This panel closes the cabinet's wall side and carries the trowel. Measure y from the centre line, z from the floor.

**Room:** 918 wide, z 280 to 539; outer face x 520. The floor pan's side rims reach z 310. Ribs stand behind at y ±160, chassis plates at ±399.5.

**M6, screwed from the front:** y ±172 at z 412, 462, 518; ±384 at 412, 475, 519.
**M6, from inside:** ±447 at 442, 502.
**M8 spring screws, from inside:** ±418 at 360, in nuts welded on the front.
**M12 cable glands:** ±105 at 318.
**4.2 tapping screws:** 0, ±300 at 520.
**Lid screw, M6 from above:** y 0, x 497.
**Motor air:** y 0, z 451, under a welded-on hood, 132 wide, 24 deep, z 380 to 508, open downward.
**Chain:** two runs at 35°, y −420, z 465 and 506; 13.5 over the pins, 3.3 more outward at the joint.

Wall thrust of 1,000 N enters at z 412; each spring pushes 350 N. Mortar splashes the front. 300 a year.

Many accurate holes in a large flat face suit laser cutting, and three bends on a press brake need no special tool. I use 2 mm DC01, painted. The ribs and chassis plates take the thrust, because the bolts at z 412 and the spring screws lie within 19 mm of them, so the sheet itself bends little.

- **Flanges:** the top one is 36 mm deep and holds the lid's nut. The side ones are 20 mm deep and start at z 310, above the pan's rims. All three stiffen the edges. Below z 310 the sheet runs on flat to the full 918. If it stopped where the side bends begin, it would be only 910 wide there, and leave a slit 4 mm wide and 30 mm high at each lower corner, where mortar gets in. A relief notch at the end of each side bend, 2 mm high and 5 mm deep, keeps the sheet from tearing. After bending, a spot of weld closes each notch and is dressed flush before painting.
- **Threads:** 2 mm is too thin to tap for M6, so the twelve front fixings and the lid screw get 8.7 mm holes for clinch nuts. The bolts from inside get clearance holes.
- **Chain:** two openings 21 mm square, centred at y −421.65. The joint is 16.8 mm wide, which leaves 2.1 mm on each side.
- **Air:** one round hole of 108 mm at the motor's axis. The hood covers it against splashes. The model still lacks this hood and the welded nuts for the spring screws.

The model, in OpenSCAD:

```openscad
// Front panel.

$fn = 96;

eps = 0.1;
SIDES = [-1, 1];                                  // near, far
CLEAR_6 = 6.6;
CLEAR_8 = 9;
CLINCH_HOLE = 8.7;                                // for M6 clinch nuts
PILOT = 3.2;                                      // for 4.2 tapping screws
SKIN = 1;
BEND_R = 2;
STUB_TOP = 665;
MODULE = 2;
PITCH = PI * MODULE;
CAB_D = 520;
CAB_HALF = 460;
CAB_Z = 280;
LID_Z = 540;
ROOF_Z = LID_Z - SKIN;
INSIDE = CAB_HALF - SKIN;
FRONT_T = 2;
FRONT_IN = CAB_D - FRONT_T;
RIM_Z = CAB_Z + 30;
LID_SCREW_X = 497;
VENT_D = 108;
SHAFT_Z = STUB_TOP - 42 * PITCH;
WORM_CENTRES = 50;
TROWEL_X = 615;
TROWEL_Z = 412;
TROWEL_TILT = 5;
WEB_OUT = 2;
WING_BOLTS = [[447, 442], [447, 502]];
BOLT_Y = 384;
SPRING_Y = 418;
SPRING_DOWN = -52;
SEAT_T = 3;
GLAND_Y = 105;
GLAND_Z = 318;
DRIVE_ROLLER = [608, 548];
CHEEK_BOLTS = [[BOLT_Y, 475], [BOLT_Y, 519]];
SPROCKET_R = 16.9;
CHAIN_Y = -420;
CHAIN_SLOPE = 35;
CHAIN_JOINT = 3.3;
CHAIN_WAY = 21;
GUARD_SCREWS = [-300, 0, 300];
GUARD_Z = 520;
POST_Y = 172;
POST_BOLTS = [462, 518];

function polar(r, angle, centre = [0, 0]) = centre + r * [cos(angle), sin(angle)];

function arc(centre, r, from, to, steps = 24) =
    [for (i = [0 : steps]) polar(r, from + (to - from) * i / steps, centre)];

TROWEL_PIVOT = [TROWEL_X, TROWEL_Z];
SPRING_END = polar(WEB_OUT - SEAT_T, TROWEL_TILT, polar(SPRING_DOWN, 90 + TROWEL_TILT, TROWEL_PIVOT));
BAR_BOLTS = [[POST_Y, TROWEL_Z], [BOLT_Y, TROWEL_Z]];
FRONT_NUTS = concat(BAR_BOLTS, CHEEK_BOLTS, [for (z = POST_BOLTS) [POST_Y, z]]);
CHAIN_ZS = [for (s = SIDES)
    DRIVE_ROLLER[1] - (DRIVE_ROLLER[0] - CAB_D + FRONT_T / 2) * tan(CHAIN_SLOPE)
    + s * SPROCKET_R / cos(CHAIN_SLOPE)];

inset = BEND_R + FRONT_T;
root = INSIDE - inset - 1;                        // the relief notches reach 1 past the side bends; weld closes them after bending

// Front and top flange, drawn in (x, z).
module top_section() {
    bend = [CAB_D - inset, ROOF_Z - inset];
    polygon(concat(
        [[CAB_D, CAB_Z]],
        arc(bend, inset, 0, 90),
        [[CAB_D - 36, ROOF_Z], [CAB_D - 36, ROOF_Z - FRONT_T]],
        arc(bend, BEND_R, 90, 0),
        [[FRONT_IN, CAB_Z]]
    ));
}

// Front and side flanges, drawn in (x, y).
module side_section() {
    near = [CAB_D - inset, inset - INSIDE];
    far = [CAB_D - inset, INSIDE - inset];
    polygon(concat(
        [[CAB_D - 20, -INSIDE]],
        arc(near, inset, -90, 0),
        arc(far, inset, 0, 90),
        [[CAB_D - 20, INSIDE], [CAB_D - 20, INSIDE - FRONT_T]],
        arc(far, BEND_R, 90, 0),
        arc(near, BEND_R, 0, -90),
        [[CAB_D - 20, FRONT_T - INSIDE]]
    ));
}

module sheet() {
    rotate([90, 0, 0])
        linear_extrude(2 * (INSIDE - inset), center = true)
            top_section();
    translate([0, 0, RIM_Z])
        linear_extrude(ROOF_Z - inset - RIM_Z)
            side_section();
    // flat to the full width, against mortar
    translate([FRONT_IN, -INSIDE, CAB_Z])
        cube([FRONT_T, 2 * INSIDE, RIM_Z - CAB_Z]);
}

module relief_notches() {
    for (s = SIDES)
        translate([FRONT_IN - eps, s > 0 ? root : -CAB_HALF, RIM_Z - FRONT_T])
            cube([FRONT_T + 2 * eps, CAB_HALF - root, FRONT_T]);
}

// Holes through the front at points (y, z).
module front_holes(d, points) {
    for (p = points)
        translate([FRONT_IN - eps, p[0], p[1]])
            rotate([0, 90, 0])
                cylinder(d = d, h = FRONT_T + 2 * eps);
}

module chain_ways() {
    r = 2;
    for (z = CHAIN_ZS)
        translate([FRONT_IN - eps, CHAIN_Y - CHAIN_JOINT / 2, z])
            rotate([90, 0, 90])
                linear_extrude(FRONT_T + 2 * eps)
                    offset(r = r)
                        square(CHAIN_WAY - 2 * r, center = true);
}

module front_panel() {
    difference() {
        sheet();
        relief_notches();
        front_holes(CLINCH_HOLE, [for (s = SIDES, p = FRONT_NUTS) [s * p[0], p[1]]]);
        translate([LID_SCREW_X, 0, ROOF_Z - FRONT_T - eps])
            cylinder(d = CLINCH_HOLE, h = FRONT_T + 2 * eps);
        front_holes(PILOT, [for (y = GUARD_SCREWS) [y, GUARD_Z]]);
        front_holes(12.3, [for (s = SIDES) [s * GLAND_Y, GLAND_Z]]);
        front_holes(CLEAR_6, [for (s = SIDES, p = WING_BOLTS) [s * p[0], p[1]]]);
        front_holes(CLEAR_8, [for (s = SIDES) [s * SPRING_Y, SPRING_END[1]]]);
        front_holes(VENT_D, [[0, SHAFT_Z + WORM_CENTRES]], $fn = 240);
        chain_ways();
    }
}

front_panel();
```
